The carriage carries the load on a rodless cylinder: 750 N down, and up to 1,043 N along the stroke. Take x from its middle and z from the barrel's top. It fits over a yoke head 24 mm wide and 88 long, whose top is at z 21, and is fixed by M5 countersunk screws from both sides at x ±30, z 16.5. Customers' brackets straddle it at a width of 34 mm, with bolts through 7 mm cross holes at x ±51, z 16.5; its top is at z 24.

Below, it rests at z 2.5 on two bearing strips, centred 14.5 mm either side, each with a tongue 150 x 2.3 x 2.2 and a 3.1 mm peg, 5 high, at x 0. End scrapers hang from 5.1 mm pegs at x ±80. Grease must get in from above. It may be 180 mm long; 1,200 are made each year.

The section hardly changes along its length, so it is an inverted channel extruded in 6063-T6, sawn to 170 mm, milled and anodised. The channel is milled to 24.1 mm, a close fit on the yoke's head, so the screws clamp without bending the legs.

The legs are 4.95 mm thick. At a cross bolt each carries 1,043/4 = 261 N, which on a 6 mm bolt is 261/(4.95 × 6) = 9 MPa. The M5 heads sink in fully, since the brackets slide over these faces.

The top is 3 mm thick. Its 5 mm holes grip the scrapers' pegs by press fit, and 6 mm holes at x ±61 let grease in. A shallow recess runs along it, with a 12 x 17.5 window in the middle.

Underneath, closed slots 151 x 2.5 keep the strips straight along their whole tongue, and a 3 mm hole in each holds the peg.

CAD program (build123d, mm):

```python
"""Carriage."""

import math
from build123d import *

EDGE_R, LEAD = 0.5, 0.3  # broken edges, and the lead-in of small bores
HEAD_W = 24
CARRIAGE_L, CARRIAGE_W, CARRIAGE_TOP, CARRIAGE_GAP, CARRIAGE_WALL = 170, 34, 24, 2.5, 3
CARRIAGE_PLAY, CARRIAGE_RECESS = 0.1, (17.5, 0.3)
WINDOW_L, WINDOW_R = 12, 1.5  # across the recess, in the middle
CROSS_Z, CROSS_D, CROSS_X = 16.5, 7, 51  # the load's bolts
FIX_X, FIX_SCREW, FIX_HOLE = 30, (5, 16), 5.3
GREASE_D, GREASE_X, PEG_D, PEG_X = 6, 61, 5, 80
STRIP_Y = 14.5
TONGUE_SLOT = (151, 2.5, 2.5)
STRIP_PEG = (3, 5)
LOW, HIGH = (Align.CENTER, Align.MIN), (Align.CENTER, Align.MAX)


def tan(degrees):
    return math.tan(math.radians(degrees))


def turned(points, axis=Axis.Z):
    """A solid of revolution: points are (radius, z) about Z, or (x, radius) about X."""
    with BuildPart() as part:
        with BuildSketch(Plane.XZ):
            Polygon(*points, align=None)
        revolve(axis=axis)
    return part.part


def drill_point(diameter, angle=140):
    return diameter / 2 / tan(angle / 2)


def sunk_head(d):
    """Diameter of an ISO 10642 head."""
    return 2.24 * d


def carriage_section(stock=0):
    with BuildSketch() as section:
        with Locations((0, CARRIAGE_TOP)):
            Rectangle(CARRIAGE_W, CARRIAGE_TOP - CARRIAGE_GAP + stock, align=HIGH)
            fillet(section.vertices().group_by(Axis.Y)[-1], EDGE_R)
            Rectangle(*CARRIAGE_RECESS, align=HIGH, mode=Mode.SUBTRACT)
        Rectangle(HEAD_W + CARRIAGE_PLAY - 2 * stock, CARRIAGE_TOP - CARRIAGE_WALL - stock, align=LOW, mode=Mode.SUBTRACT)
    return section.sketch


with BuildPart() as carriage:
    with BuildSketch(Plane.YZ):
        add(carriage_section())
    extrude(amount=CARRIAGE_L / 2, both=True)
    leg = (CARRIAGE_W - HEAD_W) / 2 + 1
    for side in (-1, 1):
        with Locations(Plane((0, side * CARRIAGE_W / 2, CROSS_Z), x_dir=(1, 0, 0), z_dir=(0, side, 0))):
            with GridLocations(2 * CROSS_X, 0, 2, 1):
                CounterSinkHole(CROSS_D / 2, CROSS_D / 2 + 0.3, leg, 90)
            with GridLocations(2 * FIX_X, 0, 2, 1):
                CounterSinkHole(FIX_HOLE / 2, sunk_head(FIX_SCREW[0]) / 2, leg, 90)
    with Locations((0, 0, CARRIAGE_TOP)):
        for d, x in ((GREASE_D, GREASE_X), (PEG_D, PEG_X)):
            with GridLocations(2 * x, 0, 2, 1):
                Hole(d / 2, 2 * CARRIAGE_WALL)
    with BuildSketch(Plane.XY.offset(CARRIAGE_TOP)):
        RectangleRounded(WINDOW_L, CARRIAGE_RECESS[0], WINDOW_R)
    extrude(amount=-CARRIAGE_WALL, mode=Mode.SUBTRACT)
    with BuildSketch(Plane.XY.offset(CARRIAGE_GAP)):
        with GridLocations(0, 2 * STRIP_Y, 1, 2):
            SlotOverall(*TONGUE_SLOT[:2])
    extrude(amount=TONGUE_SLOT[2], mode=Mode.SUBTRACT)
    peg, deep = STRIP_PEG[0] / 2, STRIP_PEG[1] + 1.5
    with Locations((0, -STRIP_Y, CARRIAGE_GAP), (0, STRIP_Y, CARRIAGE_GAP)):
        add(turned([(0, 0), (peg + LEAD, 0), (peg, LEAD), (peg, deep), (0, deep + drill_point(2 * peg))]), mode=Mode.SUBTRACT)

result = carriage.part
```
